This part links the handle of a mains isolator to its shaft, gives it two firm positions 90° apart, and seals the way in. Datum: front of the detent's housing, z = 0, outward positive; mm. It stands on two ribs, 1.3 inside the inner face of the outer wall, with a foam gasket between.

- Shaft: 5 square steel, ending at z = 7.7, with a 2 cross hole at z = -8.7.
- Bearing: 10.3 bore; O-ring 1.5 thick in a 12.4 gland, z = -2.2 to 0. The wall's hole is 10.5.
- Handle: 7.12 between flats, seated at z = 17.7, held by a 2.9 tapping screw.
- Two opposed sprung pawls at z = -8.7: nose radius 2, its centre 7.67 from the axis at rest, 27 N each, 2.33 of lift.
- Stops: faces 8.6 to 11.7 from the axis, at 45° to the pawls' line.
- Room for the detent: z = -12.5 to -6.5. Behind it, a 9.4 bearing bore is free down to z = -13.4.
- Torque 2 N m. Hose water outside. Make 10,000 yearly.

An O-ring needs a round, and the shaft is square. So I mould the part over the shaft's end in glass-filled polyamide, which also fills the cross hole as a key.

The journal is 10 across. In the 12.4 gland the cord has 1.2 of room, a 20% squeeze. The tool parts above the arms, so no seam crosses the seal's track.

Outside, two flats 7 apart drive the handle. Each runs out in a ramp, so the O-ring slides on uncut. The screw's hole stops 1.8 above the steel. At 2 N m the 7 mm core sees about 30 MPa in shear.

Inside is a 4 thick cross on a 9 hub. Two short arms with 3.5 radius ends lift the pawls over centre; at rest the pawls press the star against its stops with 2 x 27 N x 5.4 mm = 0.29 N m. Two long arms, 6 wide, meet the stops about 10 from the axis: 99 N each, some 27 MPa at the root.

The part in FreeCAD (millimetres):

```python
"""Detent star. Moulded right over the shaft's end. Its short arms lift the pawls over centre; its long ones meet the housing's stops."""

import math
import FreeCAD as App
import Part
from FreeCAD import Vector

PILOTS = {2.9: 2.3, 4.2: 3.3}
DRAFT = 0.5
PLAY = 0.2
SWITCH_PANEL = 6.2
SHAFT = 5
SHAFT_TOP = 1.5
SHAFT_KEY = 2  # the cross hole that keys the star
STUB_FLATS, STUB_TOP, STUB_PILOT, STUB_DRAFT = 7, 11.5, 8.2, 1  # the journal's end drives the handle
HUB_UNDER = 3.8
STAGE_PITCH = 12
STAGE_FLOOR = 1.8
DETENT_DEPTH = 12.5
DETENT_CEILING = 6.5
JOURNAL = 10
STAR_T, STAR_ARM, STAR_STOP = 4, 6, 12  # its thickness, and its long arms' width and reach
STAR_HUMP, STAR_HUMP_R = 8, 3.5  # the short arms meet the pawls at 35 degrees at most
CAM = 9
STAR_Z = -DETENT_CEILING - PLAY - STAR_T / 2
STAGE_TOPS = [-DETENT_DEPTH - k * STAGE_PITCH for k in range(3)]
END_PLATE_TOP = STAGE_TOPS[-1] - STAGE_PITCH
QUADRANTS = [(1, 1), (-1, 1), (-1, -1), (1, -1)]


def rounded(points, grow=0.0):
    """A wire through corners (x, y, radius), listed anticlockwise, and grown all round."""
    bends = []
    for before, (x, y, radius), after in zip(points[-1:] + points[:-1], points, points[1:] + points[:1]):
        come = Vector(x - before[0], y - before[1], 0).normalize()
        go = Vector(after[0] - x, after[1] - y, 0).normalize()
        corner = Vector(x, y, 0) + Vector(come.y + go.y, -come.x - go.x, 0) * (grow / (1 + come.dot(go)))
        turn = math.atan2(come.cross(go).z, come.dot(go))
        radius = radius and radius + (grow if turn > 0 else -grow)
        reach, inset = radius * math.tan(abs(turn) / 2), radius / math.cos(turn / 2) - radius
        bends.append((corner - come * reach, corner + (go - come).normalize() * inset, corner + go * reach))
    edges = []
    for bend, following in zip(bends, bends[1:] + bends[:1]):
        if bend[0] != bend[2]:
            edges.append(Part.Arc(*bend).toShape())
        edges.append(Part.LineSegment(bend[2], following[0]).toShape())
    return Part.Wire(edges)


def drafted(points, start, end, draft):
    """The outline raised from one level to another, narrowing by the draft on its way."""
    narrowing = abs(end - start) * math.tan(math.radians(draft))
    near = rounded(points).translated(Vector(0, 0, start))
    far = rounded(points, -narrowing).translated(Vector(0, 0, end))
    return Part.makeLoft([near, far], True, True)


def fourfold(quarter):
    """The upper right quarter of an outline, continued all round."""
    return [(sx * x, sy * y, r) for sx, sy in QUADRANTS for x, y, r in quarter[:: sx * sy]]


def pilot_hole(size, depth):  # blind, for a tapping screw
    return Part.makeCone(PILOTS[size] / 2 - 0.08, PILOTS[size] / 2 + 0.03, depth, Vector(0, 0, -depth))


STUB = JOURNAL - 2 * (SWITCH_PANEL + STUB_TOP) * math.tan(math.radians(STUB_DRAFT))
SHAFT_SPAN = (END_PLATE_TOP - STAGE_FLOOR / 2, SWITCH_PANEL + SHAFT_TOP)
STAR_TURN = 45


def make_switch_shaft():
    low, high = SHAFT_SPAN
    shaft = Part.makeBox(SHAFT, SHAFT, high - low, Vector(-SHAFT / 2, -SHAFT / 2, low))
    return shaft.cut(Part.makeCylinder(SHAFT_KEY / 2, 2 * SHAFT, Vector(0, -SHAFT, STAR_Z), Vector(0, 1, 0)))


half, top, end, foot = STAR_ARM / 2, STAR_Z + STAR_T / 2, SWITCH_PANEL + STUB_TOP, SWITCH_PANEL + HUB_UNDER - PLAY
flat = Part.Face(rounded([(STUB_FLATS / 2, end, 0), (STUB_FLATS / 2 + (end - foot) * math.tan(math.radians(STUB_DRAFT)), foot, 1), (JOURNAL, foot - JOURNAL, 0), (JOURNAL, end, 0)]))
cross = fourfold([(STAR_HUMP, STAR_HUMP_R, STAR_HUMP_R - 0.05), (half, STAR_HUMP_R, 0.8), (half, STAR_STOP, 0.5)])
shaft = make_switch_shaft().rotated(Vector(0, 0, 0), Vector(0, 0, 1), -STAR_TURN)

stub = Part.makeCone(JOURNAL / 2, STUB / 2, end)
stub = stub.makeChamfer(0.6, [e for e in stub.Edges if e.BoundBox.ZMin > end - 0.01])
star = Part.makeCylinder(JOURNAL / 2, -top, Vector(0, 0, top)).fuse(stub)

# the profile's x and y become the part's y and z
cutter = flat.translated(Vector(0, 0, -JOURNAL)).extrude(Vector(0, 0, 2 * JOURNAL))
cutter = cutter.rotated(Vector(0, 0, 0), Vector(1, 1, 1), 120)
for turn in (0, 180):  # each flat runs out in a ramp, which the O-ring slides over
    star = star.cut(cutter.rotated(Vector(0, 0, 0), Vector(0, 0, 1), turn - STAR_TURN))
star = star.cut(pilot_hole(2.9, STUB_PILOT).translated(Vector(0, 0, end)))

star = star.fuse(drafted(cross, top, top - STAR_T, DRAFT))
cam_end = STAGE_TOPS[0] - STAGE_FLOOR / 2
star = star.fuse(Part.makeCylinder(CAM / 2, top - STAR_T - cam_end, Vector(0, 0, cam_end)))
star = star.removeSplitter().cut(shaft)

result = star.removeSplitter()
Part.show(result)
```
